- Shows a robot's state by green light, all round its wrist.
- Datum: the wrist casting's end face, z = 0. It is Ø100 outside and Ø82 inside, with four M3 threads on Ø91, at 0, 90, 180 and 270°.
- A circuit board with diodes, a flat ring from Ø64 to 85, faces back toward the casting at z = 11. A metal ring of Ø100 holds it and is screwed through to the casting's threads.
- The last joint's gear, Ø80, reaches out of the casting to z = 6, and its screw heads to z = 9.
- Two thin wires leave the casting by a Ø6 hole at radius 42, 210°, and go to the board.
- People may brush against it. Indoors, with dust and splashes.
- 300 a year.

The light has to leave through the outer rim, so the whole spacer between casting and metal ring is made of tinted acrylic. At 300 a year it is turned from tube and drilled; a mould wouldn't pay for so plain a shape.

It is 11 mm high, which is the distance between casting and board. The bore is 82 mm, like the casting's, and clears the gear by 1 mm all round. The outside is 102 mm, so the ring stands 1 mm proud of its neighbours and can be seen from a flat angle.

The four 3.4 mm screw holes lie well inside the 10 mm wall, so the visible rim is unbroken. A 6 mm way for the wires continues the casting's hole. At radius 42 it breaks into the bore and forms an open groove. The edges are broken by 0.5 mm, because people touch them.

Between bare faces, splashes would creep from the rim and from the screw holes to the board and the wires' hole. So each face gets a 1 mm bead of clear neutral-cure silicone, of the alkoxy type, when the ring is fitted, laid outside the wires' groove and right round every screw hole. Its tightest place is the 1.3 mm between a screw hole and the board's edge; the alkoxy type doesn't corrode the board's copper, as the oxime type can. The screws are tightened while it is wet, so that the faces close up, and what comes out at the rim is wiped off. Whoever takes the metal ring off later has to cut the silicone, clean the faces and lay a new bead.

CAD program (build123d, mm):

```python
"""Light ring."""

import math
from dataclasses import dataclass
from functools import cache
from build123d import *

CLEARANCE = {2.5: 2.9, 3: 3.4, 4: 4.5, 5: 5.5, 10: 11}
FLANGE_T = 8
CAP_T = 4
BOSS_T = 5
WEB_T = 7
SHIELD_GRIP = {32: 0.05, 25: 0.04, 17: 0.03}  # by size of gear: the spigot (h7) over its seat (H7), at their tightest
DOWEL_FLOAT = 0.5
TUBE_STOP = 0.8


def spaced(count):
    """Evenly spaced angles that leave 0 free."""
    return [(i + 0.5) * 360 / count for i in range(count)]


@dataclass(frozen=True)
class Size:
    """One of the three sizes of joint. The gear's sizes are those of a hat-type strain wave unit with cross roller bearing."""
    gear: int
    gear_d: float
    gear_l: float
    ring_t: float
    mount_pcd: float
    out_d: float
    out_pcd: float
    flex_d: float
    thread: int
    pilot_d: float
    motor_d: float
    rotor_d: float
    can_d: float
    brake_d: float
    board: str
    bulkhead: float
    tie_r: float
    screws: tuple  # lengths: into the link, into the motor housing, into the output
    out_screws: int
    rim_screws: int  # round its roll hub
    motor_nm: float
    brake_nm: float
    rating: tuple  # at the joint: rated and peak N m, degrees a second
    grams: tuple  # flexspline with outer ring, circular spline, wave generator, stator, rotor, brake
    hub_rise: float = 0  # how far the roll hub's middle stands into the next link

    ring_top = property(lambda s: FLANGE_T + s.ring_t)
    top = property(lambda s: FLANGE_T + s.gear_l)
    face = property(lambda s: s.top + CAP_T)  # where the driven link bears
    cam_seat = property(lambda s: s.top - 14)
    cam_top = property(lambda s: s.top - 3)
    cam_end = property(lambda s: s.top - 0.3)
    shaft_tip = property(lambda s: s.face - 0.4)
    tube_tip = property(lambda s: s.face + BOSS_T - TUBE_STOP)
    out_angles = property(lambda s: spaced(s.out_screws))
    mouth_d = property(lambda s: s.flex_d + 0.4)
    cap_pcd = property(lambda s: s.out_pcd - 1)
    shield_seat = property(lambda s: s.motor_d + 2)
    shield_spigot_d = property(lambda s: s.shield_seat + SHIELD_GRIP[s.gear])
    shield_pcd = property(lambda s: (s.shield_seat + s.can_d) / 2)
    dowel_slot_r = property(lambda s: s.shield_pcd / 2 - DOWEL_FLOAT)
    brake_pcd = property(lambda s: s.brake_d + 2)
    lead_r = property(lambda s: s.motor_d / 2 - 2.5)
    notch_r = property(lambda s: s.lead_r + 1)
    case_seal = property(lambda s: s.out_d + 3)
    cap_seal = property(lambda s: s.flex_d + 3)


SMALL = Size(17, 80, 26.5, 17.5, 74, 60, 54, 43, 3, 34, 52, 34, 67, 43, "small", 8, 36, (35, 25, 16), 8, 8, 0.45, 0.5, (30, 55, 180), (340, 190, 40, 115, 30, 75), 13)
SEAT_PAD = 1
SLEEVE_WALL = 5.5
BAND_T = 3.5


@dataclass(frozen=True)
class Link:
    rows: tuple
    wall: float
    pitch: Size
    seat: float  # y of the pitch cartridge's mounting face
    houses_pitch: bool
    roll: Size
    houses_roll: bool
    ramp: float  # x where the cover's seam climbs out of the link
    window: tuple  # under the cover: from x, to x, width
    cover_screws: tuple  # x and z, on both sides
    cover_at: float = 0
    web: float = WEB_T  # under the screws of the pitch joint's output; thick where the arm's swing bends it out of its plane

    seam = property(lambda k: k.rows[0][1])
    barrel_r = property(lambda k: k.rows[0][4])
    length = property(lambda k: k.rows[-1][0])
    end_d = property(lambda k: 2 * k.rows[-1][4])
    hub_d = property(lambda k: k.end_d - 2 * (BAND_T + SLEEVE_WALL))
    deck = property(lambda k: k.cover_at or k.seat + k.pitch.face + k.web)
    deck_t = property(lambda k: k.web - SEAT_PAD)


WRIST_ARM = Link(((59, 56, -59, 56, 59, 2, 2), (61, 57, -60, 68, 60, 2.6, 2), (63, 58, -60, 91, 61, 3.4, 2), (65, 59, -49, 112, 61, 3.7, 2.3),
                  (68, 60, -8, 113, 61, 3.6, 2.6), (73, 60, 38, 112, 60, 3.1, 2.3), (85, 54, 80, 102, 60, 2.8, 2), (96, 22, 108, 91, 65, 2.7, 2),
                  (106, -38, 131, 83, 75, 2.5, 2), (120, -84, 146, 78, 79, 2, 2), (152, -76, 159, 73, 75, 2, 2), (173, -68, 173, 68, 68, 2, 2),
                  (182, -68, 182, 68, 68, 2, 2), (194, -68, 194, 68, 68, 2, 2)),
                 4, SMALL, 44, False, SMALL, False, 82, (47, 75, 26), ((-32, 32), (64, 26)))
WRIST = Link(((59, -52, -59, -52, 59, 2, 2), (61, -51, -59, -30, 59, 2.3, 2), (63, -50, -59, 12, 59, 2.9, 2), (65, -49, -48, 54, 58, 2.9, 2.3),
              (68, -48, -10, 63, 57, 2.8, 2.8), (73, -48, 34, 58, 54, 2.6, 2.5), (83, -49, 70, 53, 52, 2.1, 2.1), (100, -50, 98, 50, 50, 2, 2),
              (118, -50, 118, 50, 50, 2, 2), (134, -50, 134, 50, 50, 2, 2)),
             4, SMALL, -WRIST_ARM.seat, True, SMALL, True, 50, (-29, 42, 54), ((-26, 26), (40, 26)), 40)
LIGHT_H = 11
LIGHT_BORE = 82
BEZEL_PCD = 91
BEZEL_ANGLES = range(0, 360, 90)
LIGHT_WAY_R = 42
LIGHT_WAY_ANGLE = 210
LIGHT_WAY_D = 6


def polar(r, angle, z=0.0):
    return Vector(r * math.cos(math.radians(angle)), r * math.sin(math.radians(angle)), z)


def circle_of(pcd, angles, z=0.0, down=False):
    """Places on a bolt circle, facing +z, or -z if down."""
    return [Pos(polar(pcd / 2, a, z)) * Rot(180 * down, 0, 0) for a in angles]


def chamfered(profile):
    """(radius, z) corners of a closed profile of (diameter, z) or (diameter, z, chamfer)."""
    corners, out = [Vector(p[0] / 2, p[1]) for p in profile], []
    for i, (p, here) in enumerate(zip(profile, corners)):
        sides = (corners[i - 1], corners[(i + 1) % len(corners)])
        out += [here + (side - here).normalized() * p[2] for side in sides] if len(p) > 2 else [here]
    return [(v.X, v.Y) for v in out]


def half_section(profile):
    """The sketch that is revolved about z."""
    return Face(Wire.make_polygon([(r, 0, z) for r, z in chamfered(profile)]))


def ring(bore, d, z0, z1, edge=0.0):
    edge = (edge,) if edge else ()
    return [(bore, z0, *(edge if bore else ())), (d, z0, *edge), (d, z1, *edge), (bore, z1, *(edge if bore else ()))]


def holes(places, *steps):
    """Cutters for a hole of (diameter, depth) steps under each place."""
    profile, top = [(0, 0)], 0
    for d, depth in steps:
        profile, top = profile + [(d, -top), (d, -depth)], depth
    cutter = Solid.revolve(half_section(profile + [(0, -top)]), 360, Axis.Z)
    return [place * cutter for place in places]


def light_ring_profile():
    return ring(LIGHT_BORE, WRIST.end_d + 2, 0, LIGHT_H, 0.5)


@cache
def make_light_ring():
    """Both faces are sealed with neutral-cure alkoxy silicone when it is fitted."""
    with BuildPart() as part:
        revolve(half_section(light_ring_profile()), Axis.Z)
        add(holes(circle_of(BEZEL_PCD, BEZEL_ANGLES, LIGHT_H), (CLEARANCE[3], LIGHT_H)), mode=Mode.SUBTRACT)
        add(holes([Pos(polar(LIGHT_WAY_R, LIGHT_WAY_ANGLE, LIGHT_H))], (LIGHT_WAY_D, LIGHT_H)), mode=Mode.SUBTRACT)
    return part.part


result = make_light_ring()
```
